A plastic shoe presses on the slack side of a lift chain and takes up its wear. The pin you design carries the shoe on a steel post. The post is of mild steel S235, 6 mm thick, and has an upright slot, 9 mm wide, along which the shoe's height is set. From the post's face, the shoe occupies 3 to 39 mm and has a 14 mm bore right through. Allow 500 N across the pin at the shoe's middle. Plastic creeps, so no clamping force may pass through the shoe. It must hold its height once set, and be adjustable with a key from the post's other side. 400 a year.

The clamping force has to run in steel only, so the pin itself stands against the post. It is turned from C45, zinc plated, and 39 mm long: 3 mm of gap and the full width of the shoe. At 14.1 mm in diameter it presses into the bore by 0.1 mm. At the post it has a collar, 20 mm in diameter and 3 mm long, which fills the gap.

An M8 thread in the end at the post, 18 mm long in a 22 mm hole, takes a screw through the slot. Loosened, the pin slides up or down; tightened, it holds by friction.

The chain's push bends it with 500 N × 18 mm = 9 N m where the drilled pin meets the collar. That is 36 MPa. At the post the moment is 500 N × 21 mm = 10.5 N m. The slot runs the same way as the push, so the collar bears only beside it, up to √(9.5² − 4.5²) = 8.37 mm above and below the axis. The push therefore pries at the screw with 10.5 / 0.00837 = 1.3 kN, far below an M8's preload of about 17 kN.

That preload is what the collar is for. Only 27 mm² of a plain end would touch the post, at 17000 / 27 = 630 MPa, and S235 bears about 490. The pin would dig in, the screw would lose preload, and the dents would spoil the next setting. With the same chamfer the collar bears on 119 mm², at 140 MPa.

Both ends are chamfered: 1 mm to lead into the shoe, and 0.5 mm at the post.

The part in FreeCAD (millimetres):

```python
"""Shoe pin. The screw clamps this to the post, and leaves the plastic unloaded. The post's face is z = 0, and the shoe lies toward -z."""

import FreeCAD as App
import Part
from FreeCAD import Vector

EDGE = 0.5  # chamfer at the post
SHOE_W = 36
SHOE_GAP = 3
SHOE_PIN_D, SHOE_PRESS, SHOE_THREAD = 14, 0.1, 18
SHOE_COLLAR_D = 20  # fills the gap, and spreads the screw's force beside the post's slot


def half_section(points):
    """Radius and height, for a revolve about z."""
    corners = [Vector(r, 0, z) for r, z in points]
    return Part.Face(Part.makePolygon(corners + corners[:1]))


def solid_section(outside):
    return half_section([(0, outside[0][1]), *outside, (0, outside[-1][1])])


SHOE_PIN_R, SHOE_PIN_L = (SHOE_PIN_D + SHOE_PRESS) / 2, SHOE_W + SHOE_GAP
SHOE_PIN_OUTSIDE = [(SHOE_PIN_R - 1, -SHOE_PIN_L), (SHOE_PIN_R, 1 - SHOE_PIN_L), (SHOE_PIN_R, -SHOE_GAP),
                    (SHOE_COLLAR_D / 2, -SHOE_GAP), (SHOE_COLLAR_D / 2, -EDGE), (SHOE_COLLAR_D / 2 - EDGE, 0)]

pin = solid_section(SHOE_PIN_OUTSIDE).revolve(Vector(0, 0, 0), Vector(0, 0, 1), 360)
pin = pin.cut(Part.makeCylinder(8 / 2, SHOE_THREAD + 4, Vector(0, 0, 0), Vector(0, 0, -1)))

result = pin
Part.show(result)
```
